A pallet cart needs a lid over its drives and electrics, 300 a year, that stays put while pallets pass 23 mm above the frame's top edge. From the frame's centre (x lengthwise, y across), M5 threads in the end flanges lie at (±526, ±304), and the frame's upright plates below it end at one level to support it. Moving decks slide up and down beyond y = ±326. Sensors look up through windows 20 x 92 mm at (±513, ±131). A battery case of 290 x 156 mm lifts out at (-10, -186); its plug is 60 mm wide and reaches x = 161, and screw heads stand out from its long sides at x = -80 and 60. A hand may lean on it with 200 N; the widest unsupported bay is about 374 x 332 mm, with its outer edge free.

Most of this sheet's outline follows from what must pass it, and its thickness from the hand. In 2 mm steel, 200 N in the middle of the largest bay presses it down about 5 mm, taking the bay as a strip carried at two ends. At 1 mm it would be eight times as much.

The strip outside the battery's opening has a lip, folded 20 mm down along its outer edge. This strip is 54 mm wide and spans the same 374 mm with both long edges free. If it were flat, 200 N in its middle would press it down 29 mm and ask about 520 MPa, where DC01 yields at 280 MPa at the most: it would stay bent. The lip brings the bending stress to about 85 MPa. It is 360 mm long about x = 0, which leaves 7 mm to the frame's plate at each end, and its outer face lies at y = -322, 4 mm from the deck.

DC01 sheet is laser cut flat, has its edges broken where hands meet them, gets its lip on a press brake, and is powder coated. A slot at each end of the lip, 3 mm wide and 6 mm deep, keeps the bend from tearing the edge beside it. There are no other folds, because the frame's plates already hold the rest level.

It is 1068 x 644 mm, which leaves 4 mm to each deck. Four notches in the ends, 126 mm wide, clear the sensors' windows. The battery's opening is 298 x 164 mm, 4 mm clear all round, with one side pocket for the plug and four shallow ones for the screw heads, so the battery lifts out with the cover in place. Four 5.5 mm holes take the screws.

CAD program (CadQuery, mm):

```python
"""Top cover."""

import cadquery as cq

CLEAR = {3: 3.4, 4: 4.5, 5: 5.5, 6: 6.6, 8: 9, 10: 11, 12: 13.5}
WINDOW_Y = 131
COVER_L, COVER_W, COVER_T = 1068, 644, 2
COVER_SCREW_X, COVER_SCREW_Y = 526, 304
NOTCH_X, NOTCH_W = 497, 126
LIP_L, LIP_H, LIP_RELIEF = 360, 20, (3, 6)  # stiffens the strip outside the battery's opening; a slot at each end frees the bend
BATTERY_Y = -186
OPENING, PLUG_NOTCH, SCREW_NOTCH = (298, 164), (28, 72), (26, 4)  # in the cover; the notches pass the plug and the screw heads on the battery's long sides
CASE_X = -10
ANGLE_PITCH = 140


def mirrored(*values):
    return [s * v for v in values for s in (-1, 1)]


def rounded(points, length, width, radius):
    return (
        cq.Workplane("XY")
        .pushPoints(points)
        .rect(length, width)
        .extrude(COVER_T)
        .edges("|Z")
        .fillet(radius)
    )


cover = (
    rounded([(0, 0)], COVER_L, COVER_W, 4)
    .cut(
        rounded(
            [(x, y) for x in mirrored(COVER_L / 2) for y in mirrored(WINDOW_Y)],
            COVER_L - 2 * NOTCH_X,
            NOTCH_W,
            2,
        )
    )
    .cut(rounded([(CASE_X, BATTERY_Y)], *OPENING, 3))
    .cut(rounded([(CASE_X + OPENING[0] / 2, BATTERY_Y)], 2 * PLUG_NOTCH[0], PLUG_NOTCH[1], 3))
    .cut(
        rounded(
            [(CASE_X + x, BATTERY_Y) for x in mirrored(ANGLE_PITCH / 2)],
            SCREW_NOTCH[0],
            OPENING[1] + 2 * SCREW_NOTCH[1],
            3,
        )
    )
)

# room for the lip's bend and its slots
cover = cover.cut(
    cq.Workplane("XY")
    .center(0, -COVER_W / 2)
    .rect(LIP_L + 2 * LIP_RELIEF[0], 2 * LIP_RELIEF[1])
    .extrude(COVER_T)
)

cover = (
    cover.faces(">Z")
    .workplane(origin=(0, 0, 0))
    .rarray(2 * COVER_SCREW_X, 2 * COVER_SCREW_Y, 2, 2)
    .hole(CLEAR[5])
)

# bent to an inside radius of the sheet's thickness
lip = (
    cq.Workplane("YZ")
    .moveTo(-COVER_W / 2, COVER_T - LIP_H)
    .vLine(LIP_H - 2 * COVER_T)
    .tangentArcPoint((2 * COVER_T, 2 * COVER_T))
    .hLine(LIP_RELIEF[1] - 2 * COVER_T)
    .vLine(-COVER_T)
    .hLine(2 * COVER_T - LIP_RELIEF[1])
    .tangentArcPoint((-COVER_T, -COVER_T))
    .vLineTo(COVER_T - LIP_H)
    .close()
    .extrude(LIP_L / 2, both=True)
)

result = cover.union(lip)
```
